This wheel drives a lead screw from a small stepper motor at half the motor's speed. The motor has a 12-tooth pinion for a 2 mm pitch round-tooth belt, 4 mm wide, and reaches 0.045 N m at a stall. The screw ends in a 5 mm journal with a flat 0.5 mm deep and two shallow barbed grooves. The journal's end is the datum: the belt runs from 0.5 to 4.5 mm along it, a bearing block's face stands at 7.6 mm, and a cover lies 7 mm beyond the end. The belt must not creep toward the block. Make 1,500 a year, for indoor air with solvent vapour.

Half speed from 12 teeth means 24, which gives a tip diameter of 14.8 mm. Torque at the screw is at most 2 x 0.045 = 0.09 N m, little enough for plastic, and at this volume a mould forms the teeth for nothing extra. Acetal runs well against the belt.

The D-shaped bore is 1.2% under the journal's size: the flat drives, and the plastic settles into the barbs to stay on. The wheel is 6 mm long, which leaves 1.6 mm to the bearing block. Its toothed face is 4.6 mm wide for the 4 mm belt, with one flange, 0.8 mm thick and 1.3 mm proud, on the block's side. A ring-shaped recess 3.8 mm deep separates hub and rim, so that no section is thick enough to sink and pull the teeth out of round.

CAD program (CadQuery, mm):

```python
"""Screw pulley."""

import math
import cadquery as cq

PITCH = 2
BELT_LAND = 0.254
GROOVE_D, GROOVE_DEPTH, TEETH_W, PULLEY_FLANGE = 1.12, 0.76, 4.6, 0.8
X_TEETH = 24
PULLEY_L = 6
PULLEY_RIM = 1.3
SHAFT_FLAT = 0.5
WHEEL_STRAIN = 0.012  # interference of an acetal wheel, as a share of its shaft
JOURNAL_D = 5


def turned(*points):
    """Revolves the half section (radius, z) about Z."""
    return cq.Workplane("XZ").polyline(points).close().revolve(360, (0, 0, 0), (0, 1, 0))


def pitch_r(teeth):
    return teeth * PITCH / (2 * math.pi)


def tip_r(teeth):
    return round(pitch_r(teeth) - BELT_LAND, 2)


def groove_r(teeth):
    """Radius of the circle that the grooves' centres lie on."""
    return tip_r(teeth) - GROOVE_DEPTH + GROOVE_D / 2


def grooves(teeth, width):
    return (
        cq.Workplane("XY")
        .polarArray(groove_r(teeth) + 0.2, 0, 360, teeth)
        .slot2D(0.4 + GROOVE_D, GROOVE_D)
        .extrude(width)
    )


def d_bore(shaft, length):
    """A bore with a flat toward +x and round corners, tight on that shaft."""
    r = round(shaft * (1 - WHEEL_STRAIN), 2) / 2
    flat = shaft / 2 - SHAFT_FLAT
    half = math.sqrt(r**2 - flat**2)
    return (
        cq.Workplane("XY")
        .moveTo(flat, -half)
        .threePointArc((-r, 0), (flat, half))
        .close()
        .extrude(length)
        .edges("|Z")
        .fillet(0.2)
    )


teeth = X_TEETH
length = PULLEY_L

r, hub, web, back = tip_r(teeth), 4, 3.8, TEETH_W + PULLEY_FLANGE
rim, flange = r - 2, r + PULLEY_RIM

pulley = (
    turned(
        (0, 0), (hub - 0.2, 0), (hub - 0.1, web), (rim - 0.1, web), (rim, 0), (r, 0),
        (r, TEETH_W), (flange, TEETH_W), (flange, back), (hub, back), (hub, length), (0, length),
    )
    .cut(grooves(teeth, TEETH_W))
    .cut(d_bore(JOURNAL_D, length))
)

result = pulley
```
